- Closes the belt drive on one flank of a robot's forearm against abrasive dust and knocks. It comes off for belt changes.
- Datum: wrist axis on the forearm's flat flank; u back, h up, w outward.
- Flank to work within: 62 mm radius round the wrist axis, running back to u = 448 and up to h = 104. Its underside rises to h = 9 at u = 250 and to h = 13 at the back end. Its upper edge rises to h = 103 at u = 243, and falls from u = 372 to h = 69 at the back end.
- To be left clear on the flank: an M6 thread at (441, 45), for the holder of the laser fibre's sleeve, and a 6 mm wide zero slot at h = 0 that reaches in from the front to u = -61.
- Inside: two pulleys of 18.4 mm radius at (0, 0) and (295, 55), joined by a belt. They reach w = 10. The second moves ±2.5 mm along the belt for tensioning.
- Six M4 threads, 10 mm deep, at (u, h) = (48, 50), (243, 92.5), (352, 93.5), (420, 25.5), (275, 21.5), (58, -31).
- Carries no working load, but rides at the end of the arm.
- 200 a year.

This is a long, shallow lid that gets knocked in use, so I want a stiff shell with a solid rim. Sand casting in A356 gives that at 200 a year, with only the joint face and screw seats machined.

The shell is 18 mm high with a 4 mm roof. Its inside stands at w = 14, which leaves 4 mm over the pulleys. At the joint the rim is 11.5 mm wide, enough for a bead of sealant and for the screws. The outer walls slope 14° and the inner ones 2°, so the pattern draws. The outer edge is rounded to 2.5 mm.

Each screw head sits in a notch, 8 mm above the joint, that runs out at the nearest edge. The heads stay below the outer face, and an M4 × 16 screw gets 8 mm of thread. Dirt falls out of the three notches on the lower edge; the three on the upper edge open upward when the forearm is level, and must be brushed out before the key goes in.

With a plain rim, the notches would leave only 1.1 to 1.9 mm of wall to the belt's room, thinnest at (420, 25.5). A sand casting can be out by 1 mm there, so a notch could break through and let dust in. The inner wall therefore has a boss of 8 mm radius round each screw, from joint to roof: that leaves 4 mm of wall and still clears the belt by 4 mm.

The model, in build123d:

```python
"""Far cover. The origin lies on the wrist axis, 94 mm inward of the flank: x = w + 94, y = u, z = h."""

import math
from functools import cache
from build123d import *

STOCK = 2.5  # sets how far the facing cut reaches; the stock on this cover's joint is COVER_STOCK
CLEAR = {2: 2.4, 2.5: 2.9, 3: 3.4, 4: 4.5, 5: 5.5, 6: 6.6, 8: 9, 10: 11, 12: 13.5, 16: 18}
COUNTERBORE = {2.5: 5, 3: 6, 4: 8, 5: 10, 6: 11, 8: 15, 10: 18}
FORK_OUT = 94
COVER_SIDE = [(30, -45, 0), (250, 15, 60), (432, 19, 8), (432, 72, 20), (368, 100, 40), (243, 99, 60), (20, 50, 0)]
COVER_R, COVER_H, COVER_SLOPE, COVER_T, COVER_RIM = 60, 18, 14, 4, 11.5
COVER_SCREWS = [(48, 50), (243, 92.5), (352, 93.5), (420, 25.5), (275, 21.5), (58, -31)]
COVER_SCREW_SEAT, COVER_STOCK = 8, 1.5
COVER_BOSS_R = 8  # round each screw, at the joint: keeps 4 mm of wall between its notch and the belt's room


def face_at(origin, out, x=None):
    """The plane of a face, with its normal out of the metal."""
    return Plane(origin, x_dir=x or ((0, 1, 0) if out[0] else (1, 0, 0)), z_dir=out)


def outline(points, discs=(), blend=0):
    """A face through points (x, y, corner radius), joined to discs (x, y, r) by a blend."""
    if sum(a[0] * b[1] - a[1] * b[0] for a, b in zip(points, [*points[1:], points[0]])) < 0:
        points = points[::-1]
    with BuildSketch(mode=Mode.PRIVATE) as shape:
        Polygon(*[p[:2] for p in points], align=None)
        for x, y, r in (p for p in points if len(p) > 2 and p[2]):
            fillet(shape.vertices().sort_by_distance((x, y, 0))[0], r)
        for x, y, r in discs:
            inward = shape.face().center() - Vector(x, y)
            with Locations(Location((x, y), math.degrees(math.atan2(inward.Y, inward.X)))):
                Circle(r)
        if blend:
            ways = lambda v: [e.tangent_at(Vector(v)) for e in shape.edges() if e.distance_to(v) < 1e-5]
            fillet([v for v in shape.vertices() if len(w := ways(v)) == 2 and abs(w[0].dot(w[1])) < 0.9999
                    and any(abs(math.hypot(v.X - x, v.Y - y) - r) < 1e-4 for x, y, r in discs)], blend)
    return shape.face()


def oblong(x0, x1, y0, y1, r):
    return outline([(x0, y0, r), (x1, y0, r), (x1, y1, r), (x0, y1, r)])


def inset(face, by):
    return Face(face.outer_wire().offset_2d(-by))


def prism(face, plane, height, taper=0, mode=Mode.ADD):
    """Extrudes a face from a plane, narrowing by the taper."""
    return extrude(plane * face, abs(height), dir=plane.z_dir * math.copysign(1, height), taper=taper, mode=mode)


def turned(points, plane=Plane.XY, mode=Mode.ADD):
    """Revolves a profile (r, z, corner radius) about the plane's normal."""
    side = Plane(plane.origin, x_dir=plane.x_dir, z_dir=-plane.y_dir)
    return revolve(side * outline(points), Axis(plane.origin, plane.z_dir), mode=mode)


def at_level(edges, axis, value):
    """The edges that lie wholly at one value along X, Y or Z."""
    return [e for e in edges if all(abs(tuple(e @ t)["XYZ".index(axis)] - value) < 1e-3 for t in (0, 0.3, 0.7))]


def cut(tool, plane, points):
    add([plane * Pos(*at) * tool for at in points], mode=Mode.SUBTRACT)


def sunk(plane, points, d, depth, above=0):
    """Flat-bottomed holes."""
    cut(turned([(0, above), (d / 2, above), (d / 2, -depth), (0, -depth)], mode=Mode.PRIVATE), plane, points)


def faced(plane, shape, above=STOCK + 4):
    """Takes the stock off a face: a diameter, or an outline."""
    if isinstance(shape, Face):
        prism(shape, plane, above, mode=Mode.SUBTRACT)
    else:
        sunk(plane, [(0, 0)], shape, 0, above)


def slot_face(length, width, at=(0, 0), angle=0):
    with BuildSketch(mode=Mode.PRIVATE) as shape:
        with Locations(at):
            SlotOverall(length, width, rotation=angle)
    return shape.face()


def cover_side():
    return outline(COVER_SIDE, [(0, 0, COVER_R)], 12)


def cover_body(side):
    with BuildPart(mode=Mode.PRIVATE) as cover:
        prism(cover_side(), Plane.YZ.offset(side * FORK_OUT), side * COVER_H, COVER_SLOPE)
        fillet(at_level(cover.edges(), "X", side * (FORK_OUT + COVER_H)), 2.5)
    return cover.part


def fork_face(side, x):
    """A plane on the near (-1) or far (1) side of the forearm; its x is u."""
    return face_at((side * x, 0, 0), (side, 0, 0))


def fork_points(side, points):
    return [(u, side * h) for u, h in points]


def belt_pocket():
    return inset(cover_side(), COVER_RIM)


def belt_room(side):
    """The room over the belt, which leaves a boss round each screw; the bosses have the walls' draft."""
    low, r = -COVER_STOCK - 1, lambda w: COVER_BOSS_R + w * math.tan(math.radians(2))
    with BuildPart(mode=Mode.PRIVATE) as room:
        prism(belt_pocket(), Plane.YZ.offset(side * (FORK_OUT - COVER_STOCK)), side * (COVER_H - COVER_T + COVER_STOCK), 2)
        cut(turned([(0, low), (r(low), low), (r(COVER_H), COVER_H), (0, COVER_H)], mode=Mode.PRIVATE), fork_face(side, FORK_OUT), fork_points(side, COVER_SCREWS))
    return room.part


@cache
def cover_casting(side):
    with BuildPart() as cover:
        add(cover_body(side))
        prism(cover_side(), Plane.YZ.offset(side * FORK_OUT), -side * COVER_STOCK)
        add(belt_room(side), mode=Mode.SUBTRACT)
    return cover.part


def cover_notches(side):
    """Each screw's head lies in a notch that runs out at the nearest edge."""
    screws = [Vector(*at) for at in COVER_SCREWS]
    ends = [screw + (cover_side().outer_wire().closest_points(screw)[0] - screw).normalized() * 12 for screw in screws]
    return [[Vector(p.X, side * p.Y) for p in pair] for pair in zip(screws, ends)]


def forearm_cover(side):
    with BuildPart() as cover:
        add(cover_casting(side))
        faced(face_at((side * FORK_OUT, 0, 0), (-side, 0, 0)), oblong(-80, 470, -120, 120, 0))
        back = fork_face(side, FORK_OUT + COVER_H)
        sunk(back, fork_points(side, COVER_SCREWS), CLEAR[4], COVER_H)
        for screw, out in cover_notches(side):
            prism(slot_face((out - screw).length + COUNTERBORE[4], COUNTERBORE[4], (screw + out) / 2, (out - screw).get_signed_angle(Vector(1, 0))), back, COVER_SCREW_SEAT - COVER_H, mode=Mode.SUBTRACT)
    return cover.part


@cache
def make_far_cover():
    return forearm_cover(1)


result = make_far_cover()
```
